A battery case weighing about 0.5 kg hangs on the back panel of a worn frame, and this part carries it and closes the open side of its battery bay. Positions are seen from behind, from the lower of two M4 threads in the panel; the upper one is 31 mm left and 140 mm up. The case is 62 × 172 mm, centred 15 mm left and 60 mm up. The packs lie in a walled bay inside it, from 5 to 131 mm up; below the bay the case is empty. Its peg, 15 mm left and 139 mm up, has a 5 mm neck 6.6 mm long and a 9 mm head, reaches 10.6 mm in all, and should drop in from above. Two 16 mm bands go round case and base at heights 28 and 107 mm. Between the two threads a moving hip part swings through an opening and comes about 7 mm past the panel's rear face. Two a year, indoors.

The moving hip part decides the shape: a thin bridge on two feet, open between them.

The plate is 2 mm thick and stands 9 mm off the panel, about 2 mm clear of that part. It is 62 mm wide, like the case, and 153 mm high, which covers the bay and leaves the empty lowest 19 mm of the case open. The feet are 14 mm high and 125 mm apart, so both bands pass between them. Each foot takes one countersunk M4 screw, flush under the case.

The upper foot also holds the peg. A 5.5 mm slot, open at the top, takes the neck through a 6 mm lip, and a 10 mm slot behind it gives the head room. The case lifts 12 mm and comes away.

Printing in PETG suits two a year and needs no tool. With the flat face on the bed, the feet and the wider slot build upward without support. PETG is tough enough for a 5 N case that gets knocked.

The model, in build123d:

```python
"""Battery base. Its feet stand on the panel, at z = 0; the bands pass between them.

The origin lies behind the case's centre, 15 mm left of the lower thread and 60 mm above it; seen from behind, x runs right and y up.
The places in the constants are measured from the frame's middle and from the floor.
"""

from build123d import *

CLEAR = {3: 3.4, 4: 4.5, 5: 5.5, 6: 6.6}  # ISO 273 medium
SUNK_HEAD = 2.24  # ISO 10642, times the thread
LUG_Z = (899, 913)
CASE_AT = (-91, 966)
CASE_SIZE = (62, 172, 41)
PEG_Z = 1045
PEG_D = 5
PEG_SLOT_W = 5.5
PEG_HOLE = 10
PEG_LIFT = 12
CASE_BASE_H, CASE_BASE_T, CASE_BASE_LIP = 11, 2, 6  # the base closes the battery bay, and stands the case off the panel so that the moving hip part passes between plate and panel
CASE_BASE_FEET, CASE_BASE_SCREWS = [(-112, -68, *LUG_Z), (-114, -80, 1038, 1052)], [(-76, 906), (-107, 1046)]  # the screws lie beyond the ends of the packs
Z = Vector(0, 0, 1)
DOWN = (Align.CENTER, Align.CENTER, Align.MAX)


def mouths(points, way):
    """Places on a face, from which holes run along way."""
    return Locations(*[Plane(Vector(p), z_dir=-way) for p in points])


def drilled(points, way, d, depth):
    with mouths(points, way):
        Cylinder(d / 2, depth, align=DOWN, mode=Mode.SUBTRACT)


def sunk(points, way, d, wide):
    """A 90 degree cone from wide down to d."""
    with mouths(points, way):
        Cone(d / 2, wide / 2, (wide - d) / 2, align=DOWN, mode=Mode.SUBTRACT)


def between(x0, x1, y0, y1, radius=0, mode=Mode.ADD):
    """A rectangle by its edges."""
    with Locations(((x0 + x1) / 2, (y0 + y1) / 2)):
        if radius:
            RectangleRounded(x1 - x0, y1 - y0, radius, mode=mode)
        else:
            Rectangle(x1 - x0, y1 - y0, mode=mode)


(wide, high, _), (x, z), foot = CASE_SIZE, CASE_AT, CASE_BASE_H - CASE_BASE_T
screws = [(u - x, v - z, CASE_BASE_H) for u, v in CASE_BASE_SCREWS]
with BuildPart() as base:
    with BuildSketch(Plane.XY.offset(foot)):
        between(-wide / 2, wide / 2, LUG_Z[0] - z, high / 2, 2)
    extrude(amount=CASE_BASE_T)
    with BuildSketch():
        for left, right, low, top in CASE_BASE_FEET:
            between(left - x, right - x, low - z, top - z, 2)
    extrude(amount=foot)
    for width, under, depth in ((PEG_SLOT_W, PEG_D / 2, CASE_BASE_H), (PEG_HOLE, PEG_HOLE / 2, CASE_BASE_H - CASE_BASE_LIP)):  # for the peg's neck, and for its head
        with BuildSketch():
            with Locations((0, PEG_Z - z - under)):
                SlotOverall(2 * PEG_LIFT, width, rotation=90, align=(Align.MIN, Align.CENTER))
        extrude(amount=depth, mode=Mode.SUBTRACT)
    drilled(screws, -Z, CLEAR[4], CASE_BASE_H)
    sunk(screws, -Z, CLEAR[4], 4 * SUNK_HEAD)

result = base.part
```
